Idle wheels in the middle of a tracked robot press the track to the floor. Two equal discs, back to back, make one wheel; your job is the disc.

Its axis stands 112 mm above the floor with 9 mm of rubber track beneath, flat over a width of 39 mm. Each disc receives a flanged bronze bush from its outer side. The bush's seat is 22 mm in diameter and 18 mm long, with a knurl that stands a little proud, and its flange is 28 mm across. Both bushes run on one fixed sleeve. A knock of 300 N can reach the wheel.

The air is dry but changes with the seasons. Boards from our store are no wider than 200 mm, and we want no special tools. Four discs cover the year.

112 less 9 mm leaves a radius of 103 mm, so the disc is 206 mm across, wider than any board we can buy. Each blank is therefore two pine boards glued edge to edge. The seam shows as a shallow V on the outer face.

The boards are 19 mm thick. That holds the bush's 18 mm seat with 1 mm to spare, and two discs make 38 mm for the track's 39 mm flat. The plain 22 mm hole lets the knurl bite into the wood. Half the knock on 22 x 18 mm is about 0.4 MPa.

Four countersunk screw holes and four 2.2 mm pilots lie on a 104 mm circle, the nearest of them 35 degrees from the seam. Every screw is then about 30 mm or more from the glue line. The pilots mirror the holes, so two equal discs screw together from both faces. The rim's outer edge is rounded by 2 mm.

CAD program (FreeCAD, mm):

```python
"""Middle wheel disc."""

from math import cos, radians, sin

import FreeCAD as App
import Part
from FreeCAD import Vector

middle_wheel_d = 206
disc_t = 19
disc_edge_r = 2
disc_screws = 4  # from each face
disc_clear, disc_sink = 3.8, 8
disc_pilot, disc_pilot_depth = 2.2, 14
middle_screw_circle, middle_screw_angle = 104, -35  # from the seam
seam_depth = 0.6
bush_d = 22


def around(circle, count, angle=0):
    """Points on a pitch circle."""
    return [(circle / 2 * cos(a), circle / 2 * sin(a)) for a in (radians(angle + k * 360 / count) for k in range(count))]


diameter = middle_wheel_d
bore = bush_d
screw_circle = middle_screw_circle
screw_angle = middle_screw_angle

layer = Part.makeCylinder(diameter / 2, disc_t)
top_edge = [e for e in layer.Edges if isinstance(e.Curve, Part.Circle) and abs(e.CenterOfMass.z - disc_t) < 1e-4]
layer = layer.makeFillet(disc_edge_r, top_edge)

cuts = [Part.makeCylinder(bore / 2, disc_t + 2, Vector(0, 0, -1))]
for x, y in around(screw_circle, disc_screws, screw_angle):
    cuts.append(Part.makeCylinder(disc_clear / 2, disc_t + 2, Vector(x, y, -1)))
    # 90 degree countersink, as deep as its radius
    cuts.append(Part.makeCone(disc_sink / 2, 0, disc_sink / 2, Vector(x, y, disc_t), Vector(0, 0, -1)))
for x, y in around(screw_circle, disc_screws, -screw_angle):
    cuts.append(Part.makeCylinder(disc_pilot / 2, disc_pilot_depth + 1, Vector(x, y, -1)))
for tool in cuts:
    layer = layer.cut(tool)

seam = Part.Face(Part.makePolygon([
    Vector(-diameter, seam_depth, disc_t),
    Vector(-diameter, 0, disc_t + seam_depth),
    Vector(-diameter, -seam_depth, disc_t),
    Vector(-diameter, 0, disc_t - seam_depth),
    Vector(-diameter, seam_depth, disc_t),
])).extrude(Vector(2 * diameter, 0, 0))
layer = layer.cut(seam)

result = layer
Part.show(result)
```
